- 40,000 a year, two for each small indoor robot car.
- Passes the drive from a gearmotor shaft to a rubber tyre.
- Datum: end of the shaft, on its axis; z points outward.
- Shaft: 5.4 mm across, 3.7 mm over two flats, with a 1.6 mm pilot hole in its end for a 2 x 8 mm tapping screw (head 3.8 x 1.7 mm).
- Tyre: silicone ring, centred on z = 0, 8 mm wide, bore 50.9 mm. Its bore has a middle groove 0.8 mm deep and 1.6 mm wide at the mouth. It should sit stretched by about 2 %.
- The car's side wall is at z = -7.5. Two screw heads reach z = -5.1, between 19 and 26 mm from the axis.
- Nothing may stand beyond z = +5.
- Torque up to 0.17 N m if the wheel jams; load up to 4 N.

The torque goes through the flats, so the hub gets as much length as the wall allows: 6.6 mm, which leaves 0.9 mm of air. The flats are 3.9 mm wide, and 5.8 mm of their length bears between the chamfers, so a jammed wheel presses on them with 170 / (5.8 x 3.9² / 6) = about 12 MPa. ABS bears that, and it moulds cheaply in black. The bore is only 0.05 mm over the shaft, a push fit; the screw just keeps the wheel on, with its head sunk in the hub.

The rim is 52 mm across, which stretches the tyre by 2 %, and a ridge 0.8 mm high fills its groove. The mould parts on that ridge, so the tyre hides the line.

A 1.8 mm web joins hub and rim at the outer face. It has five spokes, each with a rib 3 mm high behind it. This keeps the inner side open, and the rim clears the screw heads by 1.3 mm.

The model, in CadQuery:

```python
"""Wheel."""

from math import radians, tan
import cadquery as cq

DRAFT = 1
LEAD_IN = 0.3
BLEND = 0.4
PLAY = 0.2
SHAFT_D = 5.4  # double-flat shaft of the TT gearmotor
SHAFT_FLATS = 3.7
HUB_SCREW = (2, 8)
RIM_IN = 24
RIM_OUT = 26
RIM_W = 7.6
RIDGE = (0.8, 1.6)  # height, width: keeps the tyre on
WEB = 1.8
SPOKES = 5
SPOKE_W = 6
SPOKE_RIB = (1.2, 3)  # thickness, height
WINDOW_RADII = (8, 22)
HUB_D = 8.5
HUB_L = 6.6
HUB_FLOOR = 1.5
HUB_PLAY = 0.05  # a push fit: the flats drive and the screw holds
HUB_COUNTERBORE = 5
SLOPE = tan(radians(DRAFT))


def flatted(d, flats, length):
    """A bar along z with two flats, which face along y."""
    slab = cq.Workplane("XY").rect(d + 1, flats).extrude(length)
    return cq.Workplane("XY").circle(d / 2).extrude(length).intersect(slab)


edge, web_z = RIM_W / 2, RIM_W / 2 - WEB
lean = edge * SLOPE
hub_corner = (HUB_D / 2 + (HUB_L + web_z) * SLOPE, web_z)
rim_corner = (RIM_IN - lean, web_z)
profile = [
    (0, edge), (0, -HUB_L), (HUB_D / 2, -HUB_L), hub_corner, rim_corner, (RIM_IN + lean, -edge),
    (RIM_OUT - LEAD_IN, -edge), (RIM_OUT, LEAD_IN - edge), (RIM_OUT + lean, -RIDGE[1] / 2), (RIM_OUT + RIDGE[0], -RIDGE[1] / 4),
    (RIM_OUT + RIDGE[0], RIDGE[1] / 4), (RIM_OUT + lean, RIDGE[1] / 2), (RIM_OUT, edge - LEAD_IN), (RIM_OUT - LEAD_IN, edge),
]
section = (
    cq.Sketch()
    .polygon(profile + profile[:1])
    .vertices(cq.selectors.NearestToPointSelector((*hub_corner, 0)) + cq.selectors.NearestToPointSelector((*rim_corner, 0)))
    .fillet(2 * BLEND)
)
wheel = cq.Workplane("XZ").placeSketch(section).revolve(360, (0, 0, 0), (0, 1, 0))

windows = (
    cq.Sketch()
    .circle(WINDOW_RADII[1])
    .circle(WINDOW_RADII[0], mode="s")
    .parray(RIM_IN / 2, 0, 360, SPOKES)
    .rect(RIM_IN, SPOKE_W, mode="s")
    .reset()
    .vertices()
    .fillet(1.5)
)
wheel = wheel.cut(cq.Workplane("XY", origin=(0, 0, web_z)).placeSketch(windows).extrude(WEB))

ribs = (
    cq.Workplane("XY", origin=(0, 0, web_z))
    .polarArray((HUB_D / 2 + RIM_IN) / 2, 0, 360, SPOKES)
    .rect(RIM_IN - HUB_D / 2 + 1, SPOKE_RIB[0])
    .extrude(-SPOKE_RIB[1], taper=DRAFT)
)
wheel = wheel.union(ribs)

wheel = wheel.cut(flatted(SHAFT_D + HUB_PLAY, SHAFT_FLATS + HUB_PLAY, -HUB_L))
wheel = wheel.faces("<Z").edges().filter(lambda e: e.Length() < SHAFT_D).chamfer(0.5)

counterbore = (
    cq.Workplane("XY", origin=(0, 0, HUB_FLOOR))
    .circle(HUB_COUNTERBORE / 2)
    .extrude(edge - HUB_FLOOR, taper=-DRAFT)
)
screw_hole = cq.Workplane("XY").circle((HUB_SCREW[0] + PLAY) / 2).extrude(HUB_FLOOR)
result = wheel.cut(counterbore).cut(screw_hole)
```
